This part closes the rear of a 13 mm robot arm section and fixes it to the link behind. Datum: rear face on the section's axis, z forward; angles count from x.

Behind is a flat collar that supports the face from x = −2.7 to 6.1. It carries an oblong key, 3.17 mm wide and 1.2 mm high, with end centres at x = 0 and 2, and an M1.6 thread on the axis.

In front, a tube of 13 mm with a 12 mm bore starts at z = 0.4. Its four holes for M1.2 screws lie at z = 1.6, at 60, 120, 240 and 300°, and a notch for a 1.5 mm pin at 90°. A connector fills the middle from z = 3.9 on.

The joint bends with 0.16 N m about y. The tube must come off while the cap stays on. We build 80 a year, for dry rooms.

The cap needs strong small threads in very little length, so I turn it from aluminium 7075-T6. A 0.4 mm flange meets the tube's end, and a spigot of 11.97 mm, 2.5 mm long, fills its bore.

The key's pocket is 3.2 mm wide and 1.3 mm deep, so the flat faces meet before the key bottoms. An M1.6 × 3 cap screw goes in from the front. Its seat is at z = 2.1, with 0.8 mm of metal over the pocket, and its head ends at 3.7, which leaves 0.2 mm to the connector. It must hold 160 / 2.7 = 59 N.

Four M1.2 threads take the tube. They lie 3 mm off the bending axis, so each screw carries 160 / (4 × 3) = 13 N. A pin bonded in at 90° sets the tube's angle by its notch. The cap also has a flat at x = −5.5 and one spare blind hole.

The model, in build123d:

```python
"""Rear cap. Its rear face is z = 0."""

from build123d import *

SLIP = 0.03  # of what is only put together
LEAD_IN = 0.3
MINI_D = 1.2
MINI_DRILL = 0.95
MINI_SUNK = 0.05
TUBE_D, TUBE_BORE = 13, 12
TUBE_SCREW_Z, TUBE_SCREW_ANGLES = 1.2, (60, 120, 240, 300)
KEY_W = 3.2
KEY_RUN = 2
KEY_POCKET = 1.3
KEY_SEAT = 2.1
KEY_CLEAR = 1.8
KEY_BORE = 3.3
CAP_FLANGE, CAP_SPIGOT, CAP_FLAT, CAP_CHAMFER = 0.4, 2.5, 5.5, 0.7
CAP_TAP_DEPTH, CAP_DRILL_DEPTH, CAP_SPARE_DEPTH = 2.45, 2.9, 1.4
PIN_L = 4
PIN_HOLE = 1.55
PIN_ANGLE = 90
PIN_FOOT = TUBE_D / 2 - MINI_SUNK - PIN_L


def radial(radius, z, angles):
    """Places round the z axis whose own z points outward."""
    return [Rot(0, 0, angle) * Pos(radius, 0, z) * Rot(0, 90, 0) for angle in angles]


def section(*points):
    """A half section, as (radius, z) corners, for revolving about z."""
    with BuildSketch(Plane.XZ, mode=Mode.PRIVATE) as sketch:
        Polygon(*points, align=None)
    return sketch.sketch


def key_outline(x, z, play=0):
    """The oblong key, whose screw stands at x."""
    with BuildSketch(Plane.XY.offset(z), mode=Mode.PRIVATE) as sketch:
        with Locations((x + KEY_RUN / 2, 0)):
            SlotCenterToCenter(KEY_RUN, KEY_W - play)
    return sketch.sketch


spigot, top = (TUBE_BORE - SLIP) / 2, CAP_FLANGE + CAP_SPIGOT
with BuildPart() as cap:
    revolve(section((KEY_CLEAR / 2, 0), (TUBE_D / 2, 0), (TUBE_D / 2, CAP_FLANGE), (spigot, CAP_FLANGE), (spigot, top - LEAD_IN), (spigot - LEAD_IN, top),
                    (KEY_BORE / 2, top), (KEY_BORE / 2, KEY_SEAT), (KEY_CLEAR / 2, KEY_SEAT)), Axis.Z)
    extrude(section((CAP_CHAMFER - CAP_FLAT, 0), (-CAP_FLAT, CAP_CHAMFER), (-CAP_FLAT, top), (-TUBE_D, top), (-TUBE_D, 0)), TUBE_D, both=True, mode=Mode.SUBTRACT)
    extrude(key_outline(0, 0), KEY_POCKET, mode=Mode.SUBTRACT)
    with Locations(*radial(spigot, CAP_FLANGE + TUBE_SCREW_Z, TUBE_SCREW_ANGLES)):
        Hole(MINI_DRILL / 2, CAP_DRILL_DEPTH)
        Hole(MINI_D / 2, CAP_TAP_DEPTH)
    with Locations(*radial(spigot, CAP_FLANGE + TUBE_SCREW_Z, [0])):
        Hole(MINI_DRILL / 2, CAP_SPARE_DEPTH)
    with Locations(*radial(spigot, CAP_FLANGE + TUBE_SCREW_Z, [PIN_ANGLE])):
        Hole(PIN_HOLE / 2, spigot - PIN_FOOT)

result = cap.part
```
